- Upper half of a flooded fairing round a small ROV; it carries no water pressure.
- Stations run aft from its front edge, on the hull axis.
- Lower half: 100 mm across, 263 mm long, meeting it at axis height. Its lip stands 2.5 mm up inside the seam from station 64 to 160.
- Nose: 86 mm spigot, 3.5 mm long, at station 0.
- Pod: 90 mm across, stations 54 to 170. Screw heads stand 1.65 mm off its sides at 59.5 and 164.5.
- Two 9 mm band clamps at 67.5 and 185 hold the halves together.
- A vertical propeller, 40 mm across, turns at station 28.5. Its blades reach 45 mm above the axis, and its shaft 51 mm.
- Side inlets for the stern propellers: stations 214 to 245, reaching 17 mm above the axis, front faces at 40 degrees to it.
- Tail ducts inside: 92.2 mm across.
- Foam floats inside: rounded to 92.8 mm across, nowhere higher than 44 mm above the axis. Three are glued into this half, and another lies under the rear band.
- Trapped air must escape to the tail.
- Fresh and sea water. 30 a year.

At 30 a year a mould does not pay. The shell is sintered from PA12 powder, then filled, sanded and painted.

The wall is 3.5 mm. Three ribs, bored to 90 mm, sit on the pod. Two deeper ones stand 0.4 mm off its ends and locate the shell lengthwise. The halves stay 0.5 mm apart at the seam, so the bands pull the ribs onto the pod instead of closing the shells on each other. Shallow grooves, 9.8 mm wide, keep the bands in place. The rear band lies 15 mm behind the pod, where only a foam float backs the shells, so it is tightened lightly.

The tunnel is 44 mm, which leaves 2 mm round the propeller, and its mouth is rounded. Under an open mouth the blade tips would pass some 2 mm below the hull's surface, where a hand may take hold, so nine arched bars cross it, tied together by three more. Their undersides lie 53 mm from the axis, 2 mm above the shaft's end; a push of 50 N, shared by three bars, bends them some 0.8 mm. The blades turn only 4 to 8 mm under them, within a fingertip's reach, so the gaps are 3.8 mm wide; ISO 13857 asks for 2 mm behind a slot of up to 4 mm. A rim round the mouth carries the bars and closes the sides, where the hull falls away to 45 mm. The guard leaves some seven tenths of the tunnel's section open, which costs thrust; how much is still to be measured. Even then the power stays off while the vehicle is handled. A rebate along the seam takes the lower half's lip. A channel 28 mm wide runs along the crown through the ribs, because each rib would otherwise hold a pocket of air and upset the trim. The tunnel's wall interrupts the channel, and some 0.8 cm³ of air would stay ahead of it while the vehicle is level, so the crown there is filled. The filling's underside rises to both sides, where air runs round the tunnel and on to the tail. Only the 0.4 mm gap between filling and nose may keep some 0.1 cm³, which lifts the nose by 0.1 g.

CAD program (build123d, mm):

```python
"""Upper shell. Z runs aft from the front edge along the hull axis, X to starboard and Y up."""

import functools
import math
from build123d import *

HULL_D = 100
HULL_LENGTH = 263
SHELL_WALL = 3.5
SHELL_BORE = HULL_D - 2 * SHELL_WALL
TAIL_RADIUS = 2.5
RIB = 2.5
SEAM = 0.5  # stays open, so that the bands draw the ribs onto the pod
SEAM_CORNER = 2
LAP = (1.6, 2.5)  # width and height of the lip along the seam
PRINT_PLAY = 0.4
TUNNEL_AT = 28.5
TUNNEL_D = 44
TUNNEL_LIP = 0.6
TUNNEL_ENDS = (23, -28)
GUARD_BAR = (1.2, 106, 114)  # width, and diameters of undersides and tops about the hull axis; the shaft's end turns 2 below
GUARD_GRID = (13, 5)  # pitch of the three ties and of the nine bars, whose gaps must stay under 4
GUARD_RIM = (47, 115)  # bore, clear of the mouth's rounded lip, and diameter of its top about the hull axis
CROWN_FILL = (24, 39, 36)  # half width, and height of its underside at the sides and in the middle
WINDOW = (214, 245)
WINDOW_HALF = 17
WINDOW_LIP = 3  # radius of the aft edge
INLET_RAKE = 40  # of the front faces of window and gill to the axis
GILL_FRONT = (46, 198)  # a point of its ramp: from the middle plane, and station
GILL_ROOF = -19.5  # under each window
GILL_FLOOR = [(14, -41), (36.5, -33), (42, -38)]  # it rises to a blunt lip, so that the jet astern leaves level
BAND_AT = (67.5, 185)
BAND_WIDTH = 9  # DIN 3017, the nearest catalogue band
BAND_SEAT_D = 99.4
AIR_WAY = (28, 44)  # along the crown to the tail: its width in the ribs, and its floor in floats and tail plate
NOSE_BACK = 3.5
NOSE_BACK_D = 86
POD_FRONT = 54
CONDUIT_Y = 25
CONDUIT_D = 12
POD_D = 90
POD_BACK = 170
POD_SCREW_AT = 3.5  # from the tube's end
CAP_FLANGE = 2
STERN_AT = 226
STERN_Y = 23
DUCT_WALL = 2
CHAMBER = (44, 37)  # diameter of the room ahead of each duct, and its outer side from the middle plane
BOTTOM = (Align.CENTER, Align.CENTER, Align.MIN)


def half_section(*corners):
    """The sketch of a round piece, from (diameter, z) or (diameter, z, chamfer) corners."""
    points = [Vector(c[0] / 2, c[1]) for c in corners]
    outline = []
    for k, (corner, point) in enumerate(zip(corners, points)):
        sides = (points[k - 1], points[(k + 1) % len(points)])
        outline += [point + (side - point).normalized() * corner[2] for side in sides] if len(corner) > 2 else [point]
    with BuildSketch(Plane.XZ) as sketch:
        with BuildLine():
            Polyline(*outline, close=True)
        make_face()
    return sketch.sketch


def discs(d, places, z=0):
    """A sketch of equal circles at height z."""
    with BuildSketch(Plane.XY.offset(z)) as sketch:
        with Locations(*places):
            Circle(d / 2)
    return sketch.sketch


CONDUITS = [(-CONDUIT_Y, 0), (CONDUIT_Y, 0)]
TUBE_ENDS = (POD_FRONT + CAP_FLANGE, POD_BACK - CAP_FLANGE)
POD_SCREW_STATIONS = (TUBE_ENDS[0] + POD_SCREW_AT, TUBE_ENDS[1] - POD_SCREW_AT)
POD_SCREWS = [Pos(0, 0, z) * Rot(0, side * 90, 0) * Pos(0, 0, POD_D / 2) for z in POD_SCREW_STATIONS for side in (-1, 1)]  # Z outward from the tube's wall
CHAMBER_FRONT = STERN_AT + DUCT_WALL


def window_section(wall=0):
    """A sketch across the starboard window, grown by that wall."""
    with BuildSketch() as sketch:
        with Locations((STERN_Y, 0)):
            Rectangle(HULL_D / 2, 2 * (WINDOW_HALF + wall), align=(Align.MIN, Align.CENTER))
    return sketch.sketch


def gill_section(wall=0):
    """The same across the gill under it."""
    with BuildSketch() as sketch:
        Polygon((GILL_FLOOR[0][0], GILL_ROOF), *GILL_FLOOR, (HULL_D / 2 + 5, GILL_FLOOR[-1][1]), (HULL_D / 2 + 5, GILL_ROOF), align=None)
        if wall:
            offset(amount=wall, kind=Kind.INTERSECTION)
    return sketch.sketch


def inlet_section(wall=0):
    """The same across both, with the room that they feed."""
    radius, side, inner = CHAMBER[0] / 2 + wall, CHAMBER[1] + wall, GILL_FLOOR[0][0] - wall
    with BuildSketch() as sketch:
        with Locations((STERN_Y, 0)):
            Circle(radius)
        Polygon((inner, 0), (inner, -radius), (side, -radius), (side, radius), (STERN_Y, radius), align=None)
        add([window_section(wall), gill_section(wall)])
    return sketch.sketch


@functools.cache
def inlets(wall=0):
    """The water's way from window and gill to each duct, grown by that wall. Their front faces are ramps, which send the jet forward when going astern."""
    front, slope, lead = CHAMBER_FRONT - wall, math.tan(math.radians(INLET_RAKE)), wall / math.sin(math.radians(INLET_RAKE))
    start, side = GILL_FRONT[1] - 10, HULL_D
    with BuildPart() as window:
        extrude(Pos(0, 0, start) * window_section(wall), front - start)
        cone = [(HULL_D - 2 * slope * (z + lead - WINDOW[0]), z) for z in (start, front)]
        revolve(half_section((0, start), *cone, (0, front)), Axis.Z, mode=Mode.SUBTRACT)
        Cylinder(HULL_D / 2 + 5, front, align=BOTTOM, mode=Mode.INTERSECT)
    with BuildPart() as gill:
        extrude(Pos(0, 0, start) * gill_section(wall), front - start)
        with BuildSketch(Plane.XZ):
            Polygon((0, start), *[(GILL_FRONT[0] - slope * (z + lead - GILL_FRONT[1]), z) for z in (start, front)], (0, front), align=None)
        extrude(amount=side, both=True, mode=Mode.SUBTRACT)
    with BuildPart() as part:
        extrude(Pos(0, 0, front) * inlet_section(wall), WINDOW[1] + wall - front)
        add([window.part, gill.part])
        mirror(about=Plane.YZ)
    return part.part


def inlet_lips(centre, radius, lip):
    """What rounds the inlets' aft faces into a cylinder of that radius about that centre: a bore, or the hull if lip is negative."""
    with BuildPart() as part:
        with BuildSketch(Plane.XZ):
            with Locations((centre + radius, WINDOW[1])):
                Rectangle(2 * abs(lip), abs(lip), align=(Align.CENTER, Align.MIN))
            with Locations((centre + radius + lip, WINDOW[1] + abs(lip))):
                Circle(abs(lip), mode=Mode.SUBTRACT)
        revolve(axis=Axis((centre, 0, 0), (0, 0, 1)))
        extrude(inlet_section(), HULL_LENGTH, mode=Mode.INTERSECT)
        mirror(about=Plane.YZ)
    return part.part


@functools.cache
def fairing():
    """Both shells as one, before they are parted."""
    with BuildPart() as part:
        Cylinder(HULL_D / 2, HULL_LENGTH, align=BOTTOM)
        fillet(part.edges().sort_by(Axis.Z)[-1], TAIL_RADIUS)
        chamfer(part.edges().sort_by(Axis.Z)[0], SEAM)
        grip, stop = POD_D, POD_D - 6
        ribs = [(stop, POD_FRONT - PRINT_PLAY - RIB, POD_FRONT - PRINT_PLAY), (stop, POD_BACK + PRINT_PLAY, POD_BACK + PRINT_PLAY + RIB),
                *[(grip, z - RIB, z + RIB) for z in (BAND_AT[0], (POD_FRONT + POD_BACK) / 2, TUBE_ENDS[1] - 12)]]
        bore = [(0, 0), (NOSE_BACK_D + PRINT_PLAY, 0), (NOSE_BACK_D + PRINT_PLAY, NOSE_BACK), (SHELL_BORE, NOSE_BACK)]
        for d, start, end in sorted(ribs, key=lambda rib: rib[1]):
            bore += [(SHELL_BORE, start), (d, start), (d, end), (SHELL_BORE, end)]
        revolve(half_section(*bore, (SHELL_BORE, HULL_LENGTH), (0, HULL_LENGTH)), Axis.Z, mode=Mode.SUBTRACT)
        with BuildSketch(Plane.XY.offset(NOSE_BACK)):  # air way along the crown and through the ribs
            Circle(SHELL_BORE / 2 + PRINT_PLAY)
            Rectangle(AIR_WAY[0], HULL_D, align=(Align.CENTER, Align.MIN), mode=Mode.INTERSECT)
        extrude(amount=HULL_LENGTH, mode=Mode.SUBTRACT)
        with Locations(*POD_SCREWS):  # room for their heads
            Box(7, 7, 4.6, mode=Mode.SUBTRACT)
        # Tunnel walls, and saddles for two 12 mm tubes from nose to pod; the saddles fall to the lower shell
        with BuildPart() as inside:
            for end in TUNNEL_ENDS:
                with BuildSketch(Plane.XZ.offset(-end)):
                    with Locations((0, TUNNEL_AT)):
                        Circle(TUNNEL_D / 2 + RIB)
                extrude(amount=-math.copysign(HULL_D / 2, end))
            with Locations(*[(side * (CONDUIT_Y + 12), -8, TUNNEL_AT) for side in (-1, 1)]):
                Box(28, 14, 2 * RIB)
            side, high, low = CROWN_FILL
            with BuildSketch(Plane.XY.offset(NOSE_BACK + PRINT_PLAY)):  # fills the crown ahead of the tunnel, so that air runs round it and aft
                Polygon((0, low), (side, high), (side, HULL_D / 2), (-side, HULL_D / 2), (-side, high), align=None)
            extrude(amount=TUNNEL_AT - NOSE_BACK - PRINT_PLAY)
            extrude(discs(CONDUIT_D + PRINT_PLAY, CONDUITS), POD_FRONT, mode=Mode.SUBTRACT)
            Cylinder(SHELL_BORE / 2 + 1, HULL_LENGTH, align=BOTTOM, mode=Mode.INTERSECT)
        with Locations((0, 0, TUNNEL_AT)):
            Cylinder(TUNNEL_D / 2, 2 * HULL_D, rotation=(90, 0, 0), mode=Mode.SUBTRACT)
        fillet(part.edges(Select.LAST).filter_by(lambda edge: all(math.hypot(p.X, p.Y) > HULL_D / 2 - 0.1 for p in edge.positions([0, 0.3, 0.7]))), TUNNEL_LIP)
        # Along the seam the edges are broken, and the front corners rounded
        with BuildSketch():
            with GridLocations(HULL_D, 0, 2, 1):
                RegularPolygon(1.5 * SEAM, 4)
        extrude(amount=HULL_LENGTH, mode=Mode.SUBTRACT)
        with BuildSketch(Plane.YZ):
            Rectangle(SEAM + 2 * SEAM_CORNER, 2 * SEAM_CORNER)
            with Locations(*[(side * (SEAM / 2 + SEAM_CORNER), SEAM_CORNER) for side in (-1, 1)]):
                Circle(SEAM_CORNER, mode=Mode.SUBTRACT)
        extrude(amount=HULL_D, both=True, mode=Mode.SUBTRACT)
        add(inlets(), mode=Mode.SUBTRACT)
        add(inlet_lips(0, HULL_D / 2, -WINDOW_LIP), mode=Mode.SUBTRACT)
        for z in BAND_AT:
            start, end = z - BAND_WIDTH / 2 - PRINT_PLAY, z + BAND_WIDTH / 2 + PRINT_PLAY
            revolve(half_section((BAND_SEAT_D, start), (HULL_D + 2, start), (HULL_D + 2, end), (BAND_SEAT_D, end)), Axis.Z, mode=Mode.SUBTRACT)
    return part.part


def tunnel_guard():
    """Bars over the tunnel's upper mouth, arched about the hull axis, in a rim that stands on the hull."""
    (thick, under, over), (tie_pitch, bar_pitch), (bore, top) = GUARD_BAR, GUARD_GRID, GUARD_RIM
    foot = HULL_D - RIB  # sunk into the shell's wall
    with BuildPart() as part:
        with BuildSketch(Plane.XZ):
            with Locations((0, TUNNEL_AT)):
                with GridLocations(0, bar_pitch, 1, 9):
                    Rectangle(HULL_D, thick)
                with GridLocations(tie_pitch, 0, 3, 1):
                    Rectangle(thick, HULL_D)
                Circle((bore + RIB) / 2, mode=Mode.INTERSECT)
        extrude(amount=-HULL_D)
        revolve(half_section((under, 0), (over, 0), (over, HULL_D), (under, HULL_D)), Axis.Z, mode=Mode.INTERSECT)
        with BuildPart() as rim:
            with BuildSketch(Plane.XZ):
                with Locations((0, TUNNEL_AT)):
                    Circle(bore / 2 + RIB)
                    Circle(bore / 2, mode=Mode.SUBTRACT)
            extrude(amount=-HULL_D)
            revolve(half_section((foot, 0), (top, 0), (top, HULL_D), (foot, HULL_D)), Axis.Z, mode=Mode.INTERSECT)
    return part.part


LAP_SPAN = (POD_SCREW_STATIONS[0] + 4.5, POD_SCREW_STATIONS[1] - 4.5)

with BuildPart() as part:
    add(fairing())
    split(bisect_by=Plane.XZ.offset(-SEAM / 2), keep=Keep.BOTTOM)
    with Locations((0, 0, LAP_SPAN[0] - PRINT_PLAY)):  # rebate for the lower shell's lip
        Box(SHELL_BORE + 2 * LAP[0], 2 * (LAP[1] + PRINT_PLAY), LAP_SPAN[1] - LAP_SPAN[0] + 2 * PRINT_PLAY, align=BOTTOM, mode=Mode.SUBTRACT)
    add(tunnel_guard())

result = part.part
```
